For a clip-in battery worn on the forearm, design the outer case; two per device, 400 a year. Heights are from the battery's underside.

Inside go a pouch cell of 30 × 46 × 5.6 mm and, upright across the contact end with 2.8 mm for the cell's tabs, a board of 33 × 6.8 × 0.8 mm with a warning lamp on it. A separate floor plate, 34 × 52.2 × 0.9 mm, is bonded in from below.

The tray's bay is 37 × 55.4 mm, with sides 4.4 mm high and a hood 9.4 mm high at the contact end. At the contact end a fixed lip reaches 1.2 mm over the battery at 7.2 mm height. At the other end a spring catch grips by 0.8 mm at the same height. Both are 12 mm wide. Two contact pins, 4 mm apart, press in at 3.6 mm height. A rib 1.6 mm wide, 1.3 mm deep and 3.6 mm high stands 13 mm off centre at the contact end.

Foam pushes up with 12 N. Handled daily, sometimes dropped.

Cell and board need 49.6 mm of length, and the bay allows 55.4 mm. I make the case 55 mm long with end walls of 2.4 mm, which leaves 50.2 mm inside. The ends are thick because lip and catch need notches there, 13 mm wide and 1.4 mm deep from 7 mm up; 1 mm of wall stays behind them. The sides only enclose, so 1.1 mm does, for a width of 36.6 mm. The height is 9 mm.

The underside is open, with a rebate for the floor plate. At the contact end a window 8 mm wide lets the pins reach the board, and a slot 2 mm wide clears the rib, so the battery fits only one way round. The other end has a bevel underneath that rides over the catch. A slot of 3.5 × 0.9 mm in the top shows the lamp.

The upper edges are rounded to 1.6 mm for the hand. It is PA12, printed face down; a mould wouldn't pay at 400 a year.

The part in CadQuery (millimetres):

```python
"""Battery case."""

import math
import cadquery as cq

PRINT_PLAY = 0.2
SEAM = (0.4, 0.25)
BATTERY = (36.6, 55, 9)
BATTERY_WALL = 1.1
BATTERY_END = 2.4
BATTERY_FLOOR = 0.9
FLOOR_REBATE = 1.2
CATCH_WIDTH = 12
CATCH_Z = 7
CATCH_NOTCH = 1.4
CATCH_RAMP = 25
BATTERY_LEAD_IN = 1.5
BATTERY_SEAM_Z = 5.2
LAMP_WINDOW, LAMP_WINDOW_Y = (3.5, 0.9), 4.6
KEY_X, KEY_RIB = 13, (1.6, 1.3, 3.6)
CONTACT = (8, 5, 4)
UP = (True, True, False)
SIDES = (-1, 1)  # the case's two long sides


def battery_room(height, longer=0):
    return (
        cq.Workplane("XY")
        .rect(BATTERY[0] - 2 * BATTERY_WALL, BATTERY[1] - 2 * (BATTERY_END - longer))
        .extrude(height)
        .edges("|Z")
        .fillet(0.6)
    )


def contact_window():
    return cq.Workplane("XY", origin=(0, -BATTERY[1] / 2 - 1, 0)).box(
        CONTACT[0], BATTERY_END + 1.1, 5.5, centered=(True, False, False)
    )


def lamp_window():
    """Clear resin, cast flush into the slot over the low-charge lamp."""
    return (
        cq.Workplane("XY", origin=(0, LAMP_WINDOW_Y - BATTERY[1] / 2, BATTERY[2]))
        .slot2D(*LAMP_WINDOW)
        .extrude(-BATTERY_WALL)
    )


width, length, height = BATTERY
catch_notches = (
    cq.Workplane("XY")
    .pushPoints([(0, end * length / 2, CATCH_Z) for end in (-1, 1)])
    .box(CATCH_WIDTH + 1, 2 * CATCH_NOTCH, height, centered=UP)
)
# lead-in for the catch
lead_in = (
    cq.Workplane("YZ")
    .polyline([
        (length / 2 - BATTERY_LEAD_IN * math.tan(math.radians(CATCH_RAMP)), 0),
        (length / 2, 0),
        (length / 2, BATTERY_LEAD_IN),
    ])
    .close()
    .extrude(CATCH_WIDTH / 2 + 1, both=True)
)
key_slot = cq.Workplane("XY", origin=(KEY_X, -length / 2 - PRINT_PLAY, 0)).box(
    *(size + 2 * PRINT_PLAY for size in KEY_RIB), centered=(True, False, False)
)
seams = (
    cq.Workplane("XY")
    .pushPoints([(side * width / 2, 0, BATTERY_SEAM_Z) for side in SIDES])
    .box(2 * SEAM[1], length, SEAM[0])
)

result = (
    cq.Workplane("XY")
    .rect(width, length)
    .extrude(height)
    .edges("|Z")
    .fillet(3)
    .faces(">Z")
    .edges()
    .fillet(1.6)
    .cut(battery_room(height - BATTERY_WALL))
    .cut(battery_room(BATTERY_FLOOR, FLOOR_REBATE))
    .cut(catch_notches)
    .cut(contact_window())
    .cut(lead_in)
    .cut(key_slot)
    .cut(seams)
    .cut(lamp_window())
)
```
